- Job: covers the underside of a power board, so that a battery slid in below it cannot touch live pins.
- Datum: the board's centre and its underside.
- Board: 50 x 74 mm, 1.6 mm thick, corners 2 mm. It hangs from four M3 threaded posts, 20.5 mm each side; two are 33 mm ahead of the centre and two 5 mm behind it. The same screws should hold board and cover.
- Pins and parts stand down by up to 2 mm over most of the board, but not within 4 mm of the screws or 1.5 mm of the edge, nor in the nooks between the two.
- Heat: the brake chopper is among these parts. It burns the servos' braking current in 3 ohms from 13.2 V on: 58 W, against 33 W from four knee servos driven back at full speed.
- Room: the battery's top passes 7.2 mm below the board while it is lifted in.
- Load: knocks from the 290 g battery.
- It must insulate. Six a year.

The cover has 7.2 mm of height to share with a moving battery. At 4 mm thick it leaves 3.2 mm for the pack to pass.

Acetal insulates, and the battery slides along it without scuffing. Milling suits a shallow tray in these numbers. A pocket 2.5 mm deep clears the pins by 0.5 mm and leaves a 1.5 mm floor under them. The 1.5 mm rim follows the board's edge, so nothing reaches the pins from the side.

With the brake chopper's resistor in its closed pocket, the cover would fail on heat. Cover and board weigh about 20 g together and take some 25 J to warm by 1 K, so 58 W heats them by 2.3 K a second. Braking comes in bursts, but a chopper that stays on, say on a supply set above 13.2 V, brings the acetal from 25 °C to its limit of about 100 °C in half a minute, right above a lithium battery. So the board's designer is asked to take the chopper's 3 ohm resistor off the board, and the chest's designer to give it a 3.2 mm screw hole in the aluminium floor that the posts hang from. Behind the front right post, the underside of that floor has room for a flat resistor of 10 x 16 x 5 mm. That floor and its side walls are one folded sheet of about 40 g, which 58 W still heats by some 1.6 K a second. So the board's designer is also asked for a 70 °C thermal switch beside the resistor, in series with the switch that turns the servos on. It cuts servos and chopper off from the supply; the chopper stays joined to the servos and still takes their braking current. Only the chopper's transistor stays in the pocket: at 4.4 A and 10 milliohms it makes 0.2 W, which warms cover and board by about 3 K. The cover relies on both changes, and a board that still carries its resistor must not run under it.

At each screw an 8 mm round pad keeps the full 4 mm. It presses on the bare part of the board, and the screw clamps pad, board and post together without bending the floor. The M3 heads are countersunk from below, 1.8 mm into the pad, because a raised head could catch a battery that is lifted too high.

The outline is the board's own, 50 x 74 mm with 2 mm corners, so nothing sticks out beside it.

The model, in build123d:

```python
"""Board shield. Covers the pins and the brake chopper's transistor under the power board, where the pack slides past.
The chopper's 3 ohm resistor belongs on the chest floor: this closed pocket can't shed its heat.
x and y count from the board's centre, y rearward; z = 0 is the cover's underside, and the board's underside lies at z = 4"""

from build123d import *

Z = Vector(0, 0, 1)
CLEAR = {2: 2.2, 2.5: 2.7, 3: 3.2}
SINK = {2: 4.5, 3: 6.8}
POST_D = 7
BOARD_R = 2
POWER_BOARD = (50, 74)
POWER_Y = 20
POWER_POSTS = [(x, y) for x in (-20.5, 20.5) for y in (-13, 25)]
SHIELD_T, SHIELD_DEPTH, SHIELD_RIM = 4, 2.5, 1.5


def rounded(points, radius):
    """A polygon with round corners; a third number at a point is that corner's own radius."""
    corners = [p[:2] for p in points]
    if sum(a[0] * b[1] - a[1] * b[0] for a, b in zip(corners, corners[1:] + corners[:1])) < 0:
        corners.reverse()
    with BuildSketch() as shape:
        Polygon(*corners, align=None)
        for p in points:
            if r := p[2] if len(p) > 2 else radius:
                fillet(shape.vertices().sort_by_distance((*p[:2], 0))[0], r)
    return shape.sketch


def holes(d, points):
    with BuildSketch() as pattern:
        with Locations(*points):
            Circle(d / 2)
    return pattern.sketch


def turned(points):
    """A solid of revolution about z, from (radius, z)."""
    with BuildPart() as solid:
        revolve(Plane.XZ * rounded(points, 0), Axis.Z)
    return solid.part


def sunk(d, depth):
    """A clearance hole from z = 0 downward, with the countersink of an ISO 10642 head."""
    r, rim = CLEAR[d] / 2, SINK[d] / 2
    return turned([(0, 0), (rim, 0), (r, r - rim), (r, -depth), (0, -depth)])


def mouth(origin, outward):
    return Plane(origin, z_dir=outward).location


POWER_HOLES = [(x, y - POWER_Y) for x, y in POWER_POSTS]


def shield_pocket():
    with BuildSketch() as pocket:
        Rectangle(*(side - 2 * SHIELD_RIM for side in POWER_BOARD))
        add(holes(POST_D + 1, POWER_HOLES), mode=Mode.SUBTRACT)
        fillet(pocket.vertices(), 2.2)
    return pocket.sketch


with BuildPart() as shield:
    with BuildSketch():
        RectangleRounded(*POWER_BOARD, BOARD_R)
    extrude(amount=SHIELD_T)
    extrude(Plane.XY.offset(SHIELD_T) * shield_pocket(), amount=-SHIELD_DEPTH, mode=Mode.SUBTRACT)
    with Locations(*(mouth((x, y, 0), -Z) for x, y in POWER_HOLES)):
        add(sunk(3, SHIELD_T), mode=Mode.SUBTRACT)

result = shield.part
```
